- Carries the gate and counterplate of a vacuum valve to the port and stops them there.
- Datum: port axis when shut, and the guide plate's mid-plane.
- Guide plate: stainless, 13.3 mm thick. Its window, 64 mm wide, runs from +31.2 to −23.5 mm; below it an 11.1 mm slot, entry corners rounded 4.5 mm, is open at −58. The plate rises 6.5 mm, then lifts this part by the window's lower edge.
- Stop button: 12 mm across, top at −60.
- Gate and counterplate: ride on two 6 mm dowels at ±24.
- Gate post: 8 mm, on the axis.
- Leaf spring: 32 mm high, crosses sideways, front face 5.6 mm behind mid-plane.
- Open: 112.7 mm higher, clear of the 50 mm bore radius.
- Loads: 315 N onto the button; 1.7 kN at the lifting edge if the gate is caught.
- 1e-9 mbar, 150 °C, ungreased. 800 a year.

It slides on stainless steel without grease, so it is milled from CuSn12 bronze; stainless would seize there.

The shape is a T. The 11 mm leg runs in the 11.1 mm slot and ends at −60 mm on the button. When open, its foot is 112.7 − 60 = 52.7 mm above the axis, 2.7 mm clear of the bore. The head is 32 mm wide, and its shoulders lie at −17 mm, where the window's edge arrives after 6.5 mm. In a jam they bear on 2 × 2.45 × (13.2 − 1.2) = 59 mm², so 1,700 N gives 29 MPa. The inside corners are 3.5 mm, smaller than the slot's 4.5 mm, so the edges meet flat.

At 13.2 mm it is 0.1 mm thinner than the guide plate. The dowels are pressed in, with 2.5 mm of bronze on either side in the leg. The post has a 9 mm hole, and a notch 1.2 mm deep in the rear face clears the spring by 0.2 mm.

The part in CadQuery (millimetres):

```python
"""Slider."""

import cadquery as cq

PIN_D = 6
PRESS = 0.02  # a dowel's hole is reamed so much under
GATE_Y = 7
GATE_POST_D = 8
COUNTER_WEB = 2.5
GATE_LIFT = 1.7
COUNTER_LIFT = 0.9
BALL_D = 8
SLIDER_W, SLIDER_FOOT, TEE_W, TEE_BOTTOM, TEE_TOP = 11, -60, 32, -17, 30
SLIDER_DOWELS = [(0, 24), (0, -24)]
LEAF_W = 32
LEAF_BOW = 4.5
POST_HOLE = GATE_POST_D + 1
COUNTER_Y = 2 * BALL_D - GATE_Y
GUIDE_T = 2 * BALL_D - GATE_LIFT - COUNTER_LIFT - 0.1  # gate and counterplate, drawn together, rest on pairs of balls in the guide plate's holes, which keep them 0.1 further apart than it is thick
GUIDE_Y, SLIDER_T = (COUNTER_Y - COUNTER_LIFT - GATE_Y + GATE_LIFT) / 2, GUIDE_T - 0.1
LEAF_Y = COUNTER_Y + COUNTER_WEB - LEAF_BOW
NOTCH_W, NOTCH_FLOOR = LEAF_W + 2, GUIDE_Y - LEAF_Y + 0.2

slider = (
    cq.Workplane("XY")
    .polyline([
        (-TEE_W / 2, TEE_TOP),
        (-TEE_W / 2, TEE_BOTTOM),
        (-SLIDER_W / 2, TEE_BOTTOM),
        (-SLIDER_W / 2, SLIDER_FOOT),
        (SLIDER_W / 2, SLIDER_FOOT),
        (SLIDER_W / 2, TEE_BOTTOM),
        (TEE_W / 2, TEE_BOTTOM),
        (TEE_W / 2, TEE_TOP),
    ])
    .close()
    .extrude(SLIDER_T / 2, both=True)
    .edges("|Z")
    .fillet(3.5)
)

# room for the leaf spring
notch = cq.Workplane("XY", origin=(0, 0, NOTCH_FLOOR)).rect(TEE_W, NOTCH_W).extrude(-SLIDER_T)

result = (
    slider.cut(notch)
    .faces(">Z")
    .workplane(origin=(0, 0, 0))
    .hole(POST_HOLE)
    .pushPoints(SLIDER_DOWELS)
    .hole(PIN_D - PRESS)
)
```
